An idler gear in the timing train of our gas engine turns at 1350 rpm on a fixed stub. Something must keep it from drifting back towards the housing's cast iron wall and out of line with its neighbours. Measure from that wall, along the stub.

- The stub is 49.92 in diameter. Its flange, 68 across, holds the gear in front, with its face 38.2 from the wall.
- The gear is 30 wide, of hardened steel, with a bronze bush of 55 outside diameter flush with both its sides. It has round openings that begin 34 mm from the axis.
- The gear should keep 0.2 to 0.4 mm of end play.

The teeth are straight, so there is no steady thrust, only small knocks. Hot engine oil comes out of the bush. The part must run for years unseen, and should not wear the gear. One for each engine, 150 a year.

Between wall and gear there is room for a plain thrust washer. It is 7.9 mm thick, which leaves 38.2 - 30 - 7.9 = 0.3 mm of end play. Without it the gear could slip back by 8 mm, over a quarter of its width.

I chose tin bronze CuSn12, as it runs well on hardened steel in oil, and the washer wears before the gear does. At its rim the gear slides at 22.5 × 3.14 × 0.068 = 4.8 m/s, with hardly any load.

The outside is 68, the same as the stub's flange. That is also where the gear's openings begin: a wider washer would have their edges sweeping over it. The bore of 50 runs on the stub with 0.08 mm of play, so the washer stays centred and is free to turn.

It is turned and parted from bronze tube, which wastes less than solid bar.

The part in OpenSCAD (millimetres):

```openscad
// Idler washer. x runs along the stub to the rear, from the middle of the engine block:
// the housing's wall is at x = -572, and the gear lies in front of it, at -610 to -580.

$fn = 96;

GEAR_X = [-610, -580];
GEAR_WALL_X = -572;
IDLER_STUB_D = 50;

// Ring about the x axis, over one span [from, to]
module sleeve(span, outside, inside) {
    translate([span[0], 0, 0])
        rotate([90, 0, 90])
            linear_extrude(height = span[1] - span[0])
                difference() {
                    circle(d = outside);
                    circle(d = inside);
                }
}

sleeve([GEAR_X[1] + 0.1, GEAR_WALL_X], 68, IDLER_STUB_D);
```
